The robot's cables lie in a loose coil inside its hollow base and shift as the column turns ±185°. We need something for the coil to lie on. The base is open below, and its underside has a round machined seat 644 mm across, 10 mm above the floor. Five M6 threads lie there on a 308 mm radius, at 0°, ±65° and ±130° from the front. There is no seat at the rear, where the base's cable duct is open below; the cables from the connectors come in through this duct, above the tray. Everything, screw heads included, must stay off the floor. The coil weighs some kilograms. Water can run down the cable way from above and must not collect. Quantity: 1,500 a year.

A flat disc does this job. With only 10 mm between seat and floor, I use 2 mm sheet: an M6 head below it is 6 mm high, which leaves 2 mm of air. A folded rim or ribs would use up that gap for nothing, since the load is only cable.

The disc is 640 mm across, 2 mm clear of the seat's edge all round. It is laser-cut from S235 and powder-coated against the water, and it needs no tool of its own. Five 6.6 mm holes match the base's threads. One 10 mm drain sits in the middle and four more on a 500 mm circle, so water leaves wherever the floor happens to slope. It weighs about 5 kg, so one fitter can hold it up while the screws go in.

The model, in OpenSCAD:

```openscad
// Harness tray.

$fn = 96;
eps = 0.01;

function polar(r, angle) = [r * cos(angle), r * sin(angle)];
function ring(d, count, start = 0) = [for (k = [0 : count - 1]) polar(d / 2, start + 360 * k / count)];

CENTRE = [[0, 0]];
CLEAR_M6 = 6.6;
TRAY_D = 640;
TRAY_THICK = 2;
TRAY_HOLES = [for (k = [-2 : 2]) polar(308, 65 * k)];
TRAY_DRAINS = concat(CENTRE, ring(500, 4, 45));  // the base is open below, and what runs down the cable way drains out
DRAIN_D = 10;

module holes(d, at) {
    for (p = at)
        translate([p[0], p[1], -eps])
            cylinder(d = d, h = TRAY_THICK + 2 * eps);
}

difference() {
    cylinder(d = TRAY_D, h = TRAY_THICK, $fn = 720);
    holes(CLEAR_M6, TRAY_HOLES);
    holes(DRAIN_D, TRAY_DRAINS);
}
```
